- Carries a syringe tip's piston through 50 mm in a hand pipette.
- Datum: piston axis and end face, carriage lowest.
- Piston head: 7 mm diameter; 5.1 mm necks centred 4.3 and 8.1 mm down. It enters from the front, sometimes 1 mm high, and is gripped when a lever shuts.
- Lever: 2 mm pin, 4 mm forward, 10 mm up; plates 14.6 mm apart. Two ridges, 12.4 mm apart, swing back to 0.6 mm forward, 1 to 9 mm down. It must stay shut, and open at 63°, when grooves in its plates lie 5 mm forward of the pin and 1.2 mm below.
- Rack: 12.7 mm wide, back face 9.6 mm forward, screw 17.5 mm up. It pushes down 25 N, 10.7 mm forward; a fixed guide holds it 78 mm up.
- Body: side guides 18.6 mm apart; 2.4 mm rail 10.35 mm behind, for a sprung 3 mm drag ball.
- Filling stop: 2 mm flats, 7.3 mm forward, 72 to 76 mm up, met after 46 to 50 mm of travel.
- 4 to 40 °C; 15,000 yearly.

A head that arrives sideways needs open jaws, and a push 10.7 mm off the axis needs a long guide. Acetal, injection moulded, slides on the rails and lets the jaws flex repeatedly.

The jaws stand open at least 7.2 mm. They are 1.4 mm thick and 13.7 mm from cam to root. The lever's ridges bend them 0.9 mm over a crest and 0.6 mm behind it, which keeps the lever shut. Strain peaks at 1.5 × 1.4 × 0.9 / 13.7² = 1.0%. Ribs then sit in the head's grooves and lift the piston.

A ramp presses a high piston down as it enters; its foot also drives the dose.

The couple is 25 × 10.7 = 268 N·mm. A skid on the back rail reaches 3.5 mm below the piston's end. With a full tip it is 31 mm below the rack's guide and carries 268 / 31 = 8.6 N. Without it, the block would bear 17 mm higher, at twice the force.

The stop post narrows to 1.1 mm to stand on one flat. Two pips hold the lever open.

CAD program (CadQuery, mm):

```python
"""Carriage, at its lowest: Z points up, -Y forward, and the piston's end face lies at Z = 21."""

import math
import cadquery as cq

DRAFT = 0.5
PLAY = 0.15
GRIP = (12.5, 17, 6, 14, 12.5)
CARRIAGE = (9.15, 13.6, 2.6, 10.2, 9.15)
RAIL_Y = CARRIAGE[3] + PLAY
PIN_D = 2
LEVER_PIN_L = 18
SCREW_PILOT = 1.8
BALL_SPRING = (0.4, 2.8, 7, 7.2, 6)
BALL_D = 3
BALL_BORE = 3.15
DRAG_Z = 38.5
BALL_SEAT = BALL_SPRING[4] + math.sqrt(BALL_D**2 - (BALL_SPRING[1] - 2 * BALL_SPRING[0]) ** 2) / 2
DRAG_Y = RAIL_Y - BALL_D / 2
RACK_W = 13
RACK_Z = 34.5
RACK_FOOT_Y = -9.6
CARRIAGE_TOP, CARRIAGE_HALF, CHEEK_TOP, STOP_POST_R, STOP_POST_W, STOP_POST_TOP = 42.5, 7.1, 34.5, 7.3, 4.2, 47
SKID_H = 7
JAW_Z, JAW_ROOT, JAW_X, JAW_T, JAW_HALF, JAW_RIBS = 12, 27, 4.6, 1.4, 4.2, (3.65, 3.6)
JAW_PAD = 6.8
JAW_CREST = 7.1
CREST_Y = -1.5
PIP_R, PIP_TOP, PIP_AT, LEVER_PARKED = 1, 7.55, (-1.2, -5), 63
PIVOT_Y = -4
PIVOT_Z = 31
LEVER_STOP_Y = -11
PISTON_D = 7
PISTON_TOP = 21
PISTON_END_R = 2.7
PISTON_GROOVES = (12.9, 16.7)
RAMP_W, RAMP_Z, BACK_STOP_Y, BACK_STOP_H = 2.4, PISTON_TOP + 0.05, PISTON_D / 2 + PLAY, 3.5  # the carriage's seat for the piston head


def outline(size, z=0):
    """Two front corners and a round back, joined by tangents."""
    half, front, corner, back, back_r = size
    ax, ay, by = half - corner, corner - front, back - back_r
    turn = math.atan2(by - ay, -ax) - math.acos((corner - back_r) / math.hypot(ax, by - ay))
    mid = (turn - math.pi / 2) / 2
    px, py = ax + corner * math.cos(turn), ay + corner * math.sin(turn)
    qx, qy = back_r * math.cos(turn), by + back_r * math.sin(turn)
    mx, my = ax + corner * math.cos(mid), ay + corner * math.sin(mid)
    return (
        cq.Workplane("XY", origin=(0, 0, z))
        .moveTo(-ax, -front)
        .lineTo(ax, -front)
        .threePointArc((mx, my), (px, py))
        .lineTo(qx, qy)
        .threePointArc((0, back), (-qx, qy))
        .lineTo(-px, py)
        .threePointArc((-mx, my), (-ax, -front))
        .close()
    )


def at_y(y):
    """The XZ plane at y; its normal points to the front."""
    return cq.Workplane("XZ", origin=(0, y, 0))


def drafted(profile, *ends, taper=DRAFT):
    """Extrudes the wires of a profile on an XZ plane to each y in ends, with sharp drafted corners."""
    body = cq.Workplane("XY")
    for wire in profile.vals():
        start = wire.Center().y
        for y in ends:
            inset = abs(y - start) * math.tan(math.radians(taper))
            end = wire.offset2D(-inset, "intersection")[0].moved(cq.Location((0, y - start, 0)))
            body = body.add(cq.Solid.makeLoft([wire, end], True))
    return body.combine()


size, jaw = CARRIAGE, JAW_X + JAW_T
low = (True, False)

# Guide block, with cheeks between the lever's plates
guide = at_y(CREST_Y).center(0, PIVOT_Z - 0.08).rect(2 * size[0], CARRIAGE_TOP - PIVOT_Z, centered=low)
carriage = drafted(guide, -size[1], size[3])
carriage = carriage.intersect(outline((size[0] + 0.1, *size[1:]), JAW_Z).extrude(STOP_POST_TOP))
cheeks = at_y(CREST_Y).center(0, JAW_ROOT).rect(2 * CARRIAGE_HALF, PIVOT_Z + 1 - JAW_ROOT, centered=low)
carriage = carriage.union(drafted(cheeks, -10, 6))
for x in (CARRIAGE_HALF, -GRIP[0]):
    carriage = carriage.cut(
        cq.Workplane("XY", origin=(x, LEVER_STOP_Y, JAW_ROOT)).box(
            GRIP[0] - CARRIAGE_HALF, GRIP[3] - LEVER_STOP_Y, CHEEK_TOP - JAW_ROOT, centered=False
        )
    )

# Cored through, round the boss for screw and drag ball
for points, width, height in (
    ([(-5, DRAG_Z), (5, DRAG_Z)], 4.2, 4.6),
    ([(0, PIVOT_Z + 0.7)], 9.6, 5.4),
):
    cores = at_y(CREST_Y).pushPoints(points).rect(width - 2 * 0.8, height - 2 * 0.8).offset2D(0.8)
    carriage = carriage.cut(drafted(cores, -GRIP[1], GRIP[3], taper=-DRAFT))
rack = at_y(RACK_FOOT_Y).center(0, RACK_Z - 0.05).rect(RACK_W - 0.2, CARRIAGE_TOP - JAW_ROOT, centered=low)
carriage = carriage.cut(drafted(rack, -GRIP[1], taper=-DRAFT))

# Jaws, each with two ribs for the piston head and a cam for the lever
ribs = [point for z, tip in zip(PISTON_GROOVES, JAW_RIBS) for point in ((JAW_X, z - 0.3), (tip, z), (tip, z + 0.6), (JAW_X, z + 0.75))]
jaws = (
    at_y(CREST_Y)
    .polyline([(JAW_X, JAW_Z), *ribs, (JAW_X, JAW_ROOT + 1), (jaw, JAW_ROOT + 1), (jaw, JAW_Z)])
    .close()
)
carriage = carriage.union(drafted(jaws, -JAW_HALF, JAW_HALF).mirror("YZ", union=True))
cams = (
    cq.Workplane("XY", origin=(0, 0, JAW_Z + 0.1))
    .polyline([(jaw - 0.2, -JAW_HALF), (JAW_CREST, CREST_Y), (JAW_PAD, CREST_Y + 0.3), (JAW_PAD, 1.5), (jaw - 0.2, JAW_HALF)])
    .close()
    .extrude(2.4)
    .mirror("YZ", union=True)
)
carriage = carriage.union(cams)

# Ramp whose foot drives the piston's rim, with a back stop for its head
foot, back, end = RAMP_Z, BACK_STOP_Y, RAMP_Z - BACK_STOP_H
ramp = (
    cq.Workplane("YZ")
    .polyline([(-10, JAW_ROOT + 0.5), (-PISTON_END_R, foot), (back, foot), (back, end), (back + 2.2, end), (back + 2.2, JAW_ROOT + 0.5)])
    .close()
    .extrude(RAMP_W / 2, both=True)
)
carriage = carriage.union(ramp)

# A skid behind it runs on the back rail, so that the piston's load cannot tilt the carriage
skid = at_y(back).center(0, end).rect(RAMP_W, SKID_H, centered=low)
carriage = carriage.union(drafted(skid, size[3]))

# Post that meets the fill stop
post_h = STOP_POST_TOP - CARRIAGE_TOP + 0.5
post_top = STOP_POST_W / 2 - post_h / math.tan(math.radians(73))
post = (
    at_y(-STOP_POST_R)
    .center(0, STOP_POST_TOP)
    .polyline([(-STOP_POST_W / 2, -post_h), (STOP_POST_W / 2, -post_h), (post_top, 0), (-post_top, 0)])
    .close()
    .extrude(1.1, both=True)
)
carriage = carriage.union(post)

# A pip on each cheek rubs on the open lever and clicks into its groove
parked = cq.Location((0, PIVOT_Y, PIVOT_Z)) * cq.Location((0, 0, 0), (1, 0, 0), -LEVER_PARKED)
pip = (parked * cq.Location((0, *PIP_AT))).toTuple()[0]
pips = (
    cq.Workplane(cq.Plane(origin=pip, xDir=(0, 1, 0), normal=(0, 0, 1)))
    .rarray(1, 2 * (PIP_TOP - PIP_R), 1, 2)
    .sphere(PIP_R)
)
carriage = carriage.union(pips)

screw = at_y(RACK_FOOT_Y).center(0, DRAG_Z).circle(SCREW_PILOT / 2).extrude(RACK_FOOT_Y - CREST_Y)
ball = at_y(DRAG_Y - BALL_SEAT).center(0, DRAG_Z).circle(BALL_BORE / 2).extrude(-GRIP[3])
pin = cq.Workplane("YZ").center(PIVOT_Y, PIVOT_Z).circle(PIN_D / 2).extrude(LEVER_PIN_L / 2, both=True)
carriage = carriage.cut(screw).cut(ball).cut(pin)

result = carriage
```
